We need the stiff core of a moulded rubber diaphragm, 3,000 a year. It backs the middle of the diaphragm and joins it to the connecting rod. The wetted face must stay unpierced.

Measure from the middle of the wetted face, going back. Film and rubber take the first 3.6 mm. The rubber is bonded to the core and also grips behind its rim, over a ring 5 mm wide. The diaphragm is clamped at 104 diameter and needs the outer 19 mm or so of radius free to flex. The rod's end has an M8 thread 15.5 deep in a 17 mm boss; its face lies 14 mm back, with a 1 mm shim in front of it.

Load: 800 N, push and pull, 1,400 times a minute, and a share of the 7.6 N·m by which the rod's offset bearing tilts the joint. The rubber keeps the gas away from the core.

The load reverses every turn and the face can't have a screw through it, so disc and stud are one piece, turned from free-cutting steel bar. The gas never reaches it, so plain steel will do. Phosphating gives the rubber a surface to bond to.

The disc is 64 mm across, which leaves 52 − 32 = 20 mm of radius to flex. It is 3 mm thick, and its front edge is chamfered 0.8 mm, so that the rubber doesn't bend over a sharp corner. The back stays flat for 7 mm inside the rim, where the rubber grips, and then thickens in a cone to a 16 mm hub that seats on the shim.

The M8 stud is 14 mm long and enters the rod by 13. A relief 6.2 mm across lets the thread run out before the shoulder. It is the weakest section: 800 N / 30.2 mm² = 26 MPa from the thrust alone. The hub, drawn tight on the shim, takes most of the tilting moment.

The part in OpenSCAD (millimetres):

```openscad
// Diaphragm carrier. Carrier, diaphragm and film share their origin, the middle of the wetted face.

$fn = 180;

LEAD_IN = 0.8;
CARRIER_D = 64;
CARRIER_IN = 3.6;
CARRIER_T = 3;
CARRIER_L = 13;
LIP_W = 5;
STUD = 8;
STUD_L = 14;
STUD_RELIEF_D = 6.2;
STUD_RELIEF_W = 2.5;
CARRIER_BACK = [
    [CARRIER_D / 2, -CARRIER_IN - CARRIER_T],
    [CARRIER_D / 2 - LIP_W - 2, -CARRIER_IN - CARRIER_T],
    [8, -10],
    [8, -CARRIER_L]
];
STUD_END = [
    [STUD / 2, 1 - CARRIER_L - STUD_L],
    [STUD / 2 - 1, -CARRIER_L - STUD_L]
];

// A solid of revolution about z from [radius, z] corners.
module turned(profile) {
    rotate_extrude()
        polygon(profile);
}

relief = -CARRIER_L - STUD_RELIEF_W;

turned(concat(
    [
        [0, -CARRIER_IN],
        [CARRIER_D / 2 - LEAD_IN, -CARRIER_IN],
        [CARRIER_D / 2, -CARRIER_IN - LEAD_IN]
    ],
    CARRIER_BACK,
    [
        [STUD_RELIEF_D / 2, -CARRIER_L],
        [STUD_RELIEF_D / 2, relief],
        [STUD / 2, relief]
    ],
    STUD_END,
    [[0, -CARRIER_L - STUD_L]]
));
```
